- A linear actuator swings a top-hung container door through 89° by pushing and pulling on this piece.
- Datum: hinge axis with the door shut; y outwards, z up, mm.
- Below: a tubular rib along the door's top edge. Its flat top is at z −6, from y 2 to y 32, with 2 mm corner radii.
- Above: the actuator's 6 mm pin, which must sit at y 26.9, z 88.0.
- The actuator's 20 mm rod ends in a fork with a slot 8.6 wide, open for 20 behind the pin.
- Hinge leaves start 16.5 from the fork's middle plane on one side and 60.5 on the other.
- Force: 500 N either way, nearly level while the door is shut.
- Rain; about fifty door movements a day.
- Yearly need: two.

The fork settles the thickness: 8 mm leaves 0.3 mm a side in its slot, so the lever can't rattle far or twist the pin.

The pin is 94 mm above the rib, so 500 N bends the foot with 47 N·m. The foot takes all the flat that the rib's rounded corners leave, 26 mm. Its modulus is 8 x 26² / 6 = 901 mm³ and the stress 52 MPa. The foot is welded, and 5052 softened by a weld still yields at about 90 MPa, so a single push holds.

The weld must also bear many. Each shutting ends in a full push against the container, about 25 times a day. The door hangs and weighs only some 4.5 kg, so opening it bends the foot back by less than 10 MPa, and the stress swings by 62 MPa at most. A fillet weld in aluminium that stands 25 MPa two million times stands this 2,000,000 x (25 / 62)³ = 131,000 times, about fourteen years.

From the foot the sides run in straight lines to a 10 mm radius round the pin. That eye turns freely in the fork's 20 mm depth and leaves 7 mm of metal round the 6.1 mm hole.

A flat laser-cut blank gives all this. The hole is drilled in a jig, and the piece is tumbled, then powder coated with the door after welding. The eye is masked from the powder: 0.08 mm a side would shrink the hole to 5.94 mm, and the 6 mm pin wouldn't go in.

The model, in CadQuery:

```python
"""Door lever, lying flat: x is the brief's y + 844.5, y is its z + 358, and the thickness runs along z."""

import math
import cadquery as cq

TUB_H = 319
TUB_L = 842
TOP_T = 3
RIB = (40, 30)
DOOR_Y, DOOR_T = TUB_L + 0.5, 4
RIB_TOP = TUB_H + TOP_T + RIB[1]
HINGE_KNUCKLE = 12
HINGE_Y, HINGE_Z = TUB_L + 2.5, RIB_TOP + HINGE_KNUCKLE / 2
LEVER_L = 92
LEVER_LEAN = 17
LEVER_T = 8
TUBE_CORNER = 2
EYE_HOLE = 6.1
LEVER_PIN = (HINGE_Y + LEVER_L * math.sin(math.radians(LEVER_LEAN)), HINGE_Z + LEVER_L * math.cos(math.radians(LEVER_LEAN)))


def eye_on(foot, centre, radius):
    """An outline from the first of the foot's points round an eye to the last."""

    def touch(point, side):
        dx, dy = point[0] - centre[0], point[1] - centre[1]
        angle = math.atan2(dy, dx) + side * math.acos(radius / math.hypot(dx, dy))
        return (centre[0] + radius * math.cos(angle), centre[1] + radius * math.sin(angle))

    first, last = foot
    start, end = touch(last, 1), touch(first, -1)
    return (
        cq.Workplane("XY")
        .moveTo(*end)
        .lineTo(*first)
        .lineTo(*last)
        .lineTo(*start)
        .tangentArcPoint(end, relative=False)
        .close()
    )


def make_door_lever():
    foot = [(DOOR_Y + DOOR_T + TUBE_CORNER, RIB_TOP), (DOOR_Y + DOOR_T + RIB[1] - TUBE_CORNER, RIB_TOP)]
    return (
        eye_on(foot, LEVER_PIN, 10)
        .moveTo(*LEVER_PIN)
        .circle(EYE_HOLE / 2)
        .extrude(LEVER_T)
    )


result = make_door_lever()
```
